- Sets the tension of a toothed belt by lifting the motor, and holds the setting.
- It turns about an M5 screw in a fixed plate, and the same screw then locks it.
- It works in a slot of a sliding plate, 5 mm thick. The slot is 12.3 mm high and 14.3 mm long, its middle 1 mm to one side of the screw. The sliding plate rests in a pocket of the fixed plate, 21.3 mm wide there and 5.3 mm deep.
- Lift needed: 4 mm over half a turn.
- Load: 345 N downward from belt and motor.
- It lies between two belt spans with 33 mm free between them. A fitter must turn it from behind with a common tool.
- When locked, it should also press the sliding plate down.
- 400 a year, in dusty air.

Half a turn must give 4 mm, so the hole is 2 mm off centre. The disc is 12 mm across to run in the slot, and the 5.5 mm hole for the M5 screw leaves 1.25 mm of wall at the thin side.

Holding 345 N at a 2 mm offset takes at most 0.7 N m, easy by hand. The head is a 16 mm hexagon, 5 mm high, for a cranked ring spanner. It is about 18 mm over its corners, so it turns clear of the belt spans. It must clear the pocket's edge too, for it sits 0.3 mm deep in the pocket. At mid-lift one corner points straight at the wall, which stands 10.65 mm from the pocket's middle. A 17 mm hexagon would reach 10.66 mm and foul it, and the screw's play in its hole can add 0.25 mm. The 16 mm hexagon reaches 10.08 mm; that leaves 0.57 mm, or 0.32 mm with the play taken up, which must be checked at fitting.

The disc is 4.5 mm long, half a millimetre less than the sliding plate. The head therefore lands on that plate, and the screw clamps it. Free-cutting steel turns quickly; the hexagon is milled, and the part is plated against rust.

The part in OpenSCAD (millimetres):

```openscad
// Eccentric. A spanner turns it about its screw, which then locks it; z = 0 is the underside of its head.

$fn = 96;

CLEARANCE = 5.5;  // hole for an M5 screw
EDGE = 0.5;  // how much shorter the disc is than the plate it works in
SMALL_EDGE = 0.3;
TENSION_TRAVEL = 4;  // the motor slides to tighten the belt
NUT_PLATE_THICKNESS = 5;
ECCENTRIC = 12;
ECCENTRIC_FLATS = 16;  // at 17 a corner would foul the pocket's edge at mid-lift
ECCENTRIC_HEAD = 5;
ECCENTRIC_LENGTH = NUT_PLATE_THICKNESS - EDGE;  // its head bears on the nut plate, and clamps it
THROW = TENSION_TRAVEL / 2;
CORNER = 1;  // radius of the head's corners
eps = 0.01;

module eccentric_head() {
    hull()
        for (a = [0:60:300])
            rotate([0, 0, a])
                translate([(ECCENTRIC_FLATS / 2 - CORNER) / cos(30), 0, 0]) {
                    cylinder(r = CORNER, h = ECCENTRIC_HEAD - SMALL_EDGE);
                    cylinder(r = CORNER - SMALL_EDGE, h = ECCENTRIC_HEAD);
                }
}

module disc() {
    translate([0, 0, -ECCENTRIC_LENGTH])
        hull() {
            cylinder(d = ECCENTRIC - 2 * SMALL_EDGE, h = ECCENTRIC_LENGTH);
            translate([0, 0, SMALL_EDGE])
                cylinder(d = ECCENTRIC, h = ECCENTRIC_LENGTH - SMALL_EDGE + eps);
        }
}

difference() {
    union() {
        eccentric_head();
        disc();
    }
    translate([-THROW, 0, -ECCENTRIC_LENGTH - eps])
        cylinder(d = CLEARANCE, h = ECCENTRIC_LENGTH + ECCENTRIC_HEAD + 2 * eps);
}
```
